- Locates the upper end of a vertical ball screw in a torch lifter.
- Holds two angular contact bearings, 10 × 26 × 8 mm each, inserted from below. A flat retainer clamps them from below and must touch them before it touches the housing.
- Above is a flat block with a 28 mm bore on the screw's axis and four M3 threads on a 25.4 mm square. The screws come up from the retainer, through this part.
- The top of the upper bearing lies 2 mm below the block's face.
- A lock nut, 18.5 mm over its corners, turns just above the bearings.
- Stall thrust 2,600 N, up or down.
- 12 a year.

The bearing seat and the spigot that centres it must share one axis, so this is a turned part in 6061-T6. The body is 46 mm across and 17.4 mm long. A 27.95 mm spigot, 2 mm high, enters the block's bore.

The seat is 26.01 mm, a sliding fit for the outer rings, and 15.4 mm deep. The 16 mm pair therefore stands 0.6 mm proud, and the retainer clamps even a narrow pair. Above the seat a lip with a 21 mm bore holds the outer ring and lets the lock nut turn inside it.

Upward thrust leaves the lip through 2 mm of metal around the spigot: 2,600 / (2π × 14 × 2) = 15 MPa in shear. Four 3.4 mm holes are drilled in a jig, midway in the wall. The part is anodised black.

The part in CadQuery (millimetres):

```python
"""Thrust housing. Z = 0 is its lower face, where the bearings enter; the block's face lies at Z = 17.4. MOTOR_BLOCK_Z and THRUST_Z are heights in the whole machine."""

import cadquery as cq

CLEAR = {3: 3.4, 4: 4.5, 5: 5.5, 6: 6.6, 8: 9, 10: 11, 12: 13}
LEAD_IN = 0.5
B7000 = (10, 26, 8, 15)
LIP = 2
SEAT_7000 = 26.01
MOTOR_BLOCK_Z = 962
THRUST_D = 46
THRUST_BORE = 28
THRUST_SCREWS = 25.4
THRUST_Z, THRUST_NIP = MOTOR_BLOCK_Z - LIP - 2 * B7000[2], 0.6  # the outer rings stand proud, so that the retainer clamps even the narrowest pair

THRUST_STEPS, THRUST_LIP_BORE = [(THRUST_D, MOTOR_BLOCK_Z - THRUST_Z - THRUST_NIP), (THRUST_BORE - 0.05, LIP)], 21
THRUST_SEAT = 2 * B7000[2] - THRUST_NIP

(body_d, body_length), (spigot_d, spigot_length) = THRUST_STEPS

result = (
    cq.Workplane("XY")
    .circle(body_d / 2)
    .extrude(body_length)
    .faces("<Z")
    .edges()
    .chamfer(LEAD_IN)
    .faces(">Z")
    .workplane()
    .circle(spigot_d / 2)
    .extrude(spigot_length)
    .faces(">Z")
    .edges()
    .chamfer(LEAD_IN)
    .faces("<Z")
    .workplane()
    .cboreHole(THRUST_LIP_BORE, SEAT_7000, THRUST_SEAT)  # two bearings 7000
    .faces("<Z")
    .edges(cq.selectors.RadiusNthSelector(0))
    .chamfer(LEAD_IN)
    .faces("<Z")
    .workplane()
    .rarray(THRUST_SCREWS, THRUST_SCREWS, 2, 2)
    .hole(CLEAR[3])
)
```
